A grinder's table rolls on loose balls. One finger on the saddle must end its stroke in both directions and keep the table from tipping off.

It stands in a steel block's fork. Heights are from the block's base, distances from its middle toward the table. The fork is 14.1 wide, its floor at 15 and its top at 39; the block ends at 27. A 6 mm pin, pressed into the block, crosses the fork at distance 8, height 23.

The table's front is at 31. Its lengthwise slot opens from height 69 to 79, between lips 10 deep. Two adjustable dogs ride on the table. Their end faces cover 7 to 31, heights 45 to 84, and their clamping bolts are at 74. Each has a sprung plunger of 8 at distance 19, height 57, pushing with up to 470 N (93 + 58 x 6.5). After a hard stroke the dog's face strikes too.

Dusty; hit all day; 300 a year.

Two jobs meet in one piece: the sides take the dogs, and a nose holds the table down. I mill it from C45, 14 thick to fit the fork, and harden it because the plungers strike the same spots all day.

It rises to 78, above the dogs' bolts at 74. A dog's face therefore meets it level with the bolt and isn't swivelled by the blow. The plunger acts 18 above the fork: 470 x 18 / (28 x 14² / 6) = 9 N/mm², which leaves plenty for hard strokes.

The nose reaches 7 into the table's slot and runs 0.3 above the lower lip. It doesn't rub, but if the table's front lifts, the lip catches on it at once.

A 6 mm pin through the fork holds the finger. Its foot reaches 12 past the pin, away from the table, on the fork's floor, so an upward pull on the nose can't turn it.

The part in CadQuery (millimetres):

```python
"""Stop finger. Hardened, and pinned in the block's fork; the dogs strike its sides, and its nose keeps the table from tipping off its balls."""

import cadquery as cq

WAY_PLAY = 0.04
STAND_TOP = 655
BED_H = 102
SADDLE_GAP = 2
SADDLE_Z = STAND_TOP + BED_H + SADDLE_GAP
DECK_H = 31
STOP_Z = DECK_H - 2
STOP_DEEP = 27
STOP_H = 39
FINGER_HALF, FINGER_FRONT, FINGER_TOP = 7, 11, 78
FINGER_NOSE, FINGER_PLAY = 38, 0.3  # its nose reaches into the dog slot, and so far clear of the slot's lower lip
TABLE_Z = 893
DOG_SLOT = (10, 16, 7, 17)
DOG_SLOT_Z = -31

FORK_FLOOR = 15
STOP_PIN_Y = 8
STOP_PIN_Z = 23
STOP_PIN_D = 6
FINGER_CHIN = TABLE_Z + DOG_SLOT_Z - DOG_SLOT[0] / 2 + FINGER_PLAY - SADDLE_Z - STOP_Z
FINGER_SIDE = [(-4, FORK_FLOOR, 1), (STOP_DEEP, FORK_FLOOR), (STOP_DEEP, FINGER_CHIN, 3), (FINGER_NOSE, FINGER_CHIN), (FINGER_NOSE, FINGER_TOP, 1),
               (FINGER_FRONT, FINGER_TOP, 4), (-4, STOP_H - 8, 6)]

finger = (
    cq.Workplane("YZ")
    .polyline([p[:2] for p in FINGER_SIDE])
    .close()
    .moveTo(STOP_PIN_Y, STOP_PIN_Z)
    .circle((STOP_PIN_D + WAY_PLAY) / 2)
    .extrude(FINGER_HALF, both=True)
)
for y, z, radius in [p for p in FINGER_SIDE if len(p) == 3]:
    finger = finger.edges(cq.selectors.NearestToPointSelector((0, y, z))).fillet(radius)

result = finger
```
